A servo swings a rover's leg about a hip axis. The servo's shaft must not carry the leg's weight, so this part joins servo, leg link and two bearings on one axis. Eight are needed a year.

Distances run along the axis from the inner bearing's servo side:

- Bearings: 10 mm bore, 0 to 4 and 44 to 48 mm. Their inner rings must slide on the part.
- Servo: a 25-tooth spline, 5.9 mm over the teeth, which ends at 3.2 mm. The shaft's plain tip, 5 mm across, ends at 4 mm and is tapped M3. The servo locates the part lengthwise.
- Leg link: 10 to 40 mm, with a 10 mm reamed bore. Four M3 screws on a 17 mm circle come through it toward the servo.
- A fixed wall, flush with the inner bearing, ends at 4 mm.
- Torque: 6.4 N m at stall. Up to 200 N on a bearing.

Spline, journals and link bore have to be in line, so I make horn and axle one turned piece. A 9.98 mm shank slides in both bearings and centres the link.

The spline decides the material. At stall, 6.4 N m at a radius of 2.82 mm is about 2,270 N, spread over 25 teeth 0.25 mm high and 3.2 mm engaged: some 113 MPa. A nylon part would strip; 7075-T6 aluminium has ample margin.

Only 6 mm lie between the wall and the link. I leave 1 mm to the wall and use 5 mm for a 23 mm flange, tapped for the four screws, so torque enters the link at a wide radius.

A 3.2 mm hole runs right through for a long centre screw, which draws the part onto the servo's shaft. The broached socket is 4 mm deep, so the shaft's tip seats on its floor. Round it the neck keeps 2 mm of wall.

CAD program (CadQuery, mm):

```python
"""Frontal spindle."""

import math
import cadquery as cq

CLEAR = 3.2
LEAD_IN = 0.4
BRIDGE_GAP = 40
SERVO_BOSS_H = 2
SPLINE_D = 5.9
SPLINE_ROOT_D = 5.4
SPLINE_TEETH = 25
SPLINE_TOP = 6.5
PIVOT_BORE = 10
PIVOT_W = 4
SPINDLE_D = PIVOT_BORE - 0.02
NECK_Z, NECK_L = SERVO_BOSS_H + 0.5, PIVOT_W + 1  # the neck starts so far above the servo's case
SOCKET_DEPTH, SOCKET_TEETH_L = SPLINE_TOP - NECK_Z, 3.4
FLANGE_D = 23
FLANGE_PCD = 17
FRONTAL_FLANGE_T = 5
FRONTAL_SPINDLE_L = PIVOT_W + BRIDGE_GAP + PIVOT_W


def polar(radius, angle):
    return radius * math.cos(math.radians(angle)), radius * math.sin(math.radians(angle))


def circle_of(radius, count, start=0):
    return [polar(radius, start + 360 * k / count) for k in range(count)]


FLANGE_HOLES = circle_of(FLANGE_PCD / 2, 4, 45)


def spline_points():
    step = 360 / SPLINE_TEETH
    return [p for k in range(SPLINE_TEETH) for p in (polar(SPLINE_D / 2, k * step), polar(SPLINE_ROOT_D / 2, (k + 0.5) * step))]


def spindle_profile(flange, length):
    """Radius and height from the neck's end, over the flange, to the shank's end."""
    c, r = LEAD_IN, SPINDLE_D / 2
    return [(r - c, 0), (r, c), (r, NECK_L), (FLANGE_D / 2, NECK_L), (FLANGE_D / 2, NECK_L + flange), (r, NECK_L + flange), (r, length - c), (r - c, length)]


flange = FRONTAL_FLANGE_T
length = FRONTAL_SPINDLE_L

spindle = (
    cq.Workplane("XZ")
    .polyline([(0, 0), *spindle_profile(flange, length), (0, length)])
    .close()
    .revolve(360, (0, 0, 0), (0, 1, 0))
)
screw_bore = cq.Workplane("XY").circle(CLEAR / 2).extrude(length)
socket = cq.Workplane("XY").circle(SPLINE_ROOT_D / 2).extrude(SOCKET_DEPTH)
teeth = cq.Workplane("XY").polyline(spline_points()).close().extrude(SOCKET_TEETH_L)
flange_holes = (
    cq.Workplane("XY")
    .workplane(offset=NECK_L)
    .pushPoints(FLANGE_HOLES)
    .circle(3 / 2)  # M3
    .extrude(flange)
)

result = spindle.cut(screw_bore).cut(socket).cut(teeth).cut(flange_holes)
```
